- Part of an air-cooled condenser. It carries propane through the fins and back: ten per chiller, 20,000 a year.
- Datum: middle of the fin pack's width.
- The fins reach 80 mm to each side, followed by steel end plates out to 81.2 mm. All have 8.2 mm holes, 25 mm apart, and the tube is pushed in from one side.
- Afterwards it must sit tight in every fin, for heat, and in both plates, which it holds together.
- On the open side each leg receives a copper tube of 6.5 mm outside diameter, brazed in, whose end lies 77 mm from the datum.
- The cabinet's side panels are 114 mm from the datum.
- Pressure reaches 29 bar. The refrigerant condenses near 63 °C; gas enters hotter.

A hairpin closes one end of each pair of legs without a joint, so only the open side is brazed. Copper bends tightly, conducts well and brazes to the copper lines.

The tube starts at 8 mm with 0.8 mm wall and slips through the 8.2 mm holes. A bullet driven through the legs then widens them to 8.28 mm outside and 6.75 mm inside. They now press on fins and plates, and the bore takes the 6.5 mm tubes with 0.125 mm a side for the braze.

The legs end 87 mm from the middle, which gives the joints 10 mm of lap. At the other end the widening runs to 83 mm, past the end plate, and stops before the bend at 84.5 mm, where a stiff bullet can't follow.

The bend's radius is 12.5 mm, half the hole spacing, and it ends 13 mm short of the side panel. At 29 bar the widened wall sees 2.9 × 6.75 / (2 × 0.765) = 13 MPa.

The model, in build123d:

```python
"""Hairpin."""

import math
from build123d import *

UP = (0, 0, 1)
RIGHT = (1, 0, 0)
CUT = Mode.SUBTRACT
BOTH = (-1, 1)


def at(point, way=UP, x=None):
    """A place whose z axis points that way."""
    return Plane(point, x_dir=x, z_dir=way).location


FIN_HALF = 80
ROW = 25
HAIRPIN_D, HAIRPIN_WALL, EXPANDED = 8, 0.8, (8.28, 6.75)  # as laced; outside and bore once a bullet is driven through
SOCKET_X = 87
HAIRPIN = [(x, s * ROW / 2, 0) for x, s in ((SOCKET_X, -1), (-97, -1), (-97, 1), (SOCKET_X, 1))], HAIRPIN_D, HAIRPIN_WALL, ROW / 2


def rod(d, z0, z1, places=(Location(),), mode=Mode.ADD):
    """A cylinder along the z axis of each place."""
    with Locations(*places), Locations((0, 0, (z0 + z1) / 2)):
        Cylinder(d / 2, abs(z1 - z0), mode=mode)


def pipe(corners, d, wall, radius):
    """A tube through the corners, bent at each to the same radius; solid if it has no wall."""
    points = [Vector(p) for p in corners]
    with BuildPart() as tube:
        with BuildLine():
            last = points[0]
            for a, b, c in zip(points, points[1:], points[2:]):
                into, out = (b - a).normalized(), (c - b).normalized()
                back = radius * math.tan(math.radians(into.get_angle(out) / 2))
                if (b - into * back - last).length > 1e-6:
                    Line(last, b - into * back)
                last = b + out * back
                TangentArc(b - into * back, last, tangent=into)
            Line(last, points[-1])
        with BuildSketch(Plane(points[0], z_dir=points[1] - points[0])):
            Circle(d / 2)
            if wall:
                Circle(d / 2 - wall, mode=CUT)
        sweep()
    return tube.part


legs = [at((0, s * ROW / 2, 0), RIGHT) for s in BOTH]
with BuildPart() as hairpin:
    add(pipe(*HAIRPIN))
    for d, mode in zip(EXPANDED, (Mode.ADD, CUT)):
        rod(d, -FIN_HALF - 3, SOCKET_X, legs, mode)

result = hairpin.part
```
